This plate closes a quadcopter's core from above and carries its electronics and tail. From the craft's centre, with x toward the tail, it clamps four 13.2 mm wide arms on the diagonals by M3 screws at 36 mm; boards mount on 30.5 and 20 mm squares at the centre and again at x = 52, and two M3 posts stand at x = 74.5, y = ±9.7, while the screws of the arms and of the central 30.5 mm square come from below and can't be held from above once the boards and their leads are on. Each arm lifts with 17 N at 123 mm, pads at y = ±15.4 bring in up to 31 W of heat, weight matters, and 500 are needed a year.

Screws from below with no access above call for captive threads. Eight 4.2 mm holes take self-clinching M3 nuts, four for the arms and four for the central boards. The nuts must be the hardened grade, for sheet up to 90 HRB, since 7075-T6 has about 87 and is too hard for the common ones. The other holes are 3.2 mm clearance.

7075-T6 sheet, 3 mm thick, is stiff enough to clamp the arms and spreads the boards' heat. It is drilled and routed, then anodised. Lobes as wide as the arms reach 42 mm out, 6 mm past the bolts, so the arms are gripped on both sides of them.

To save weight, pockets 2.2 mm deep are cut from below and leave a 0.8 mm skin, so the top stays flat for the heat pads. Solid ribs 11 mm wide stay along the diagonals, where the arm and board screws pull. In the tail, solid edges carry the 30.5 mm pattern and the posts. The rear 20 mm pattern falls within the pocket, 2 mm from its wall. On bare skin neither a screw's head nor a nut could seat flat below it: a 5.7 mm button head would overlap the wall by 0.85 mm. So a solid pad 7 mm wide, the full 3 mm thick, reaches in from the wall round each of these four holes. The inner corners where it meets the wall are rounded for the router, and the four pads add 0.7 g in all.

The part in build123d (millimetres):

```python
"""Middle plate."""

import math
from build123d import *

ARM_ANGLES = {"front left": 225, "front right": 135, "rear right": 45, "rear left": 315}
PLATE_T = 3
M3_CLEAR = 3.2
PRESS_NUT_HOLE = 4.2
CORE_HALF, SHANK_HALF = 19.6, 6.6
LOBE_END, LOBE_CHAMFER, BOLT_R = 42, 3.5, 36
STACK_PITCH, SMALL_PITCH = 30.5, 20  # the trade's two square board patterns
REAR_BAY_X = 52
TAIL_POST = (74.5, 9.7)
TAIL_EDGE = [(35.5, 19, 3), (48.5, 19, 2), (53, 15.8, 1.5), (57.5, 19, 2), (70, 19, 2), (79, 11.5, 2)]
TAIL_WINDOW = [(-9, 0), (0, -9), (9, 0), (0, 9)]
SKIN = 0.8
POCKET_R = 1.7
RIB_HALF, RIM = 5.5, 2.5  # a solid rib along each diagonal takes the screws and the arms' roots
TAIL_FIELD = (70.5, 12)
PAD_HALF, PAD_R = 3.5, 3  # a solid pad round each hole of the rear 20 mm pattern takes a screw's head or a nut


def square_of(pitch, x=0):
    return [(x + a * pitch / 2, b * pitch / 2) for a in (-1, 1) for b in (-1, 1)]


def both_sides(*places):
    return [(x, side * y) for x, y in places for side in (-1, 1)]


def turned(point, angle):
    c, s = math.cos(math.radians(angle)), math.sin(math.radians(angle))
    return (point[0] * c - point[1] * s, point[0] * s + point[1] * c, *point[2:])


def mirrored(half):
    """A whole outline from its half on the +y side."""
    return [*half, *((p[0], -p[1], *p[2:]) for p in reversed(half) if p[1])]


def outline(corners, radius=0):
    """A face through (x, y) or (x, y, corner radius)."""
    points, edges, ends = [Vector(c[:2]) for c in corners], [], []
    for k, (p, corner) in enumerate(zip(points, corners)):
        r = corner[2] if len(corner) > 2 else radius
        back, ahead = (points[k - 1] - p).normalized(), (points[(k + 1) % len(points)] - p).normalized()
        run = r / math.tan(math.radians(back.get_angle(ahead)) / 2) if r else 0
        ends.append((p + back * run, p + ahead * run))
        if r:
            edges.append(Edge.make_tangent_arc(ends[-1][0], -back, ends[-1][1]))
    edges += [Edge.make_line(ends[k - 1][1], ends[k][0]) for k in range(len(ends))]
    face = Face(Wire(edges))
    return face if face.normal_at().Z > 0 else -face


def lobe(angle):
    """Where a clamping plate reaches out along an arm, clockwise."""
    ends = [(LOBE_END - LOBE_CHAMFER, SHANK_HALF, 2), (LOBE_END, SHANK_HALF - LOBE_CHAMFER, 2)]
    return [turned(p, angle) for p in mirrored(ends)]


ARMPIT = SHANK_HALF * math.sqrt(2)  # how far an arm's flank lies off its diagonal, along x or y
CORE_SIDE = [*lobe(135), (ARMPIT - CORE_HALF, CORE_HALF, 3), (CORE_HALF - ARMPIT, CORE_HALF, 3), *lobe(45)]
BOLTS = [turned((BOLT_R, 0), a) for a in ARM_ANGLES.values()]
STACK = square_of(STACK_PITCH)
VTX_HOLES = square_of(STACK_PITCH, REAR_BAY_X)


def rear_pads():
    """The tail pocket's way round the pads on its +y wall, toward the tail."""
    wall, tip, corners = TAIL_FIELD[1], SMALL_PITCH / 2 - PAD_HALF, []
    for x in (REAR_BAY_X - SMALL_PITCH / 2, REAR_BAY_X + SMALL_PITCH / 2):
        corners += [(x - PAD_HALF, wall), (x - PAD_HALF, tip, PAD_R), (x + PAD_HALF, tip, PAD_R), (x + PAD_HALF, wall)]
    return corners


def core_pockets(nose=None, tail=None, pads=()):
    """A clamping plate's four fields between its ribs; one runs on into the nose or the tail, round its pads."""
    apex, fields = RIB_HALF * math.sqrt(2), []
    for angle, longer in ((0, tail), (90, None), (180, nose), (270, None)):
        half = [(apex + longer[1], longer[1]), *pads, longer] if longer else [(CORE_HALF - RIM, CORE_HALF - RIM - apex)]
        fields.append(outline([turned(p, angle) for p in mirrored([(apex, 0), *half])], POCKET_R))
    return fields


edge = [(-CORE_HALF, CORE_HALF - ARMPIT, 3), *CORE_SIDE, *TAIL_EDGE]
with BuildPart() as plate:
    with BuildSketch():
        add(outline(mirrored(edge)))
        add(outline([(REAR_BAY_X + x, y) for x, y in TAIL_WINDOW], 2), mode=Mode.SUBTRACT)
        with Locations(*BOLTS, *STACK):
            Circle(PRESS_NUT_HOLE / 2, mode=Mode.SUBTRACT)
        with Locations(*square_of(SMALL_PITCH), *VTX_HOLES, *square_of(SMALL_PITCH, REAR_BAY_X), *both_sides(TAIL_POST)):
            Circle(M3_CLEAR / 2, mode=Mode.SUBTRACT)
    extrude(amount=PLATE_T)
    with BuildSketch():
        add(core_pockets(tail=TAIL_FIELD, pads=rear_pads()))
    extrude(amount=PLATE_T - SKIN, mode=Mode.SUBTRACT)

result = plate.part
```
